Two barrel sensors must look across a cleated belt, just above its surface, to find a cleat and a part. Design what holds them to the conveyor's side.

Datum: the drum's axis, x along the belt, y up. The conveyor's side plate is 6 mm thick and has M5 through threads at (20,0) and (40,0). The drum turns 2 mm behind its inner face, and the drum's fixed axle ends flush with its outer face. The sensors are M8x1, parallel to the drum, at (3,55) and (33,46), with 8 mm of thread and bodies 11 mm across outside. They see from 10 to 350 mm. The cleats' ends lie 6 mm in from the side plate's inner face.

The same piece serves at a third place, with the same pair of threads and only the first sensor. The load is the sensors' own weight, but their aim must not shift when a lead is tugged. Eighteen a year, indoors.

All four holes point the same way, so a flat plate is enough. It is 65 x 76 mm with 4 mm corner radii, laser-cut from S235.

The 5 mm thickness settles two things. The M8x1 sensors get five turns of thread in the plate itself. An M5x10 screw through the plate enters the 6 mm side by 5 mm and ends 1 mm short of its inner face, clear of the turning drum.

Each sensor is screwed home on a 3 mm steel spacer ring with an 8.2 mm bore, which lies between its body and the plate. Without the ring, its tip passes the plate by 3 mm and lies 6 + 6 - 3 = 9 mm from the cleats' ends, 1 mm nearer than it can see. With it, the tip ends flush with the plate, 12 mm from the cleats, and the thread keeps its five turns.

Two 5.5 mm holes, 20 mm apart, keep the plate from turning. At least 7 mm of steel is left round each sensor hole, so a tugged lead doesn't bend the edge.

The third place simply leaves one thread empty, which is cheaper than a second drawing. The sensor holes are drilled and tapped in a jig after cutting.

The model, in build123d:

```python
"""Sensor plate."""

from functools import cache
from build123d import *

def grid(xs, ys, zs):
    return [(x, y, z) for x in xs for y in ys for z in zs]


UP = (0, 0, 1)
CLEAR = {3: 3.4, 4: 4.5, 5: 5.5, 6: 6.6, 8: 9, 10: 11, 12: 13.5}  # ISO 273 medium
INDEX_SENSORS, INDEX_PLATE, INDEX_SCREWS = [(3, 55), (33, 46)], ((-10, 55), (-10, 66), 5), grid((20, 40), [0], [0])


def facing(point, way):
    return Plane(origin=point, z_dir=way).location


def pegs(points, way, d, length, mode=Mode.ADD):
    with Locations(*[facing(p, way) for p in points]):
        Cylinder(d / 2, length, align=(Align.CENTER, Align.CENTER, Align.MIN), mode=mode)


def drill(points, way, d, depth):
    pegs(points, way, d, depth, Mode.SUBTRACT)


def polygon(outline, plane=Plane.XY, radius=0):
    with BuildSketch(plane) as sketch:
        with BuildLine():
            Polyline(*outline, close=True)
        make_face()
        if radius:
            fillet(sketch.vertices(), radius)
    return sketch.sketch


def prism(outline, low, high, plane=Plane.XY, radius=0, mode=Mode.ADD):
    extrude(polygon(outline, plane.offset(low), radius), high - low, dir=plane.z_dir, mode=mode)


def rectangle(xs, ys):
    return [(xs[0], ys[0]), (xs[1], ys[0]), (xs[1], ys[1]), (xs[0], ys[1])]


@cache
def make_sensor_plate():
    xs, ys, thick = INDEX_PLATE
    with BuildPart() as p:
        prism(rectangle(xs, ys), 0, thick, radius=4)
        drill(INDEX_SCREWS, UP, CLEAR[5], thick)
        drill(flat(INDEX_SENSORS), UP, 8, thick)  # M8x1; a 3 mm ring under each sensor's body keeps its tip flush
    return p.part


def flat(points, z=0):
    return [(x, y, z) for x, y in points]


result = make_sensor_plate()
```
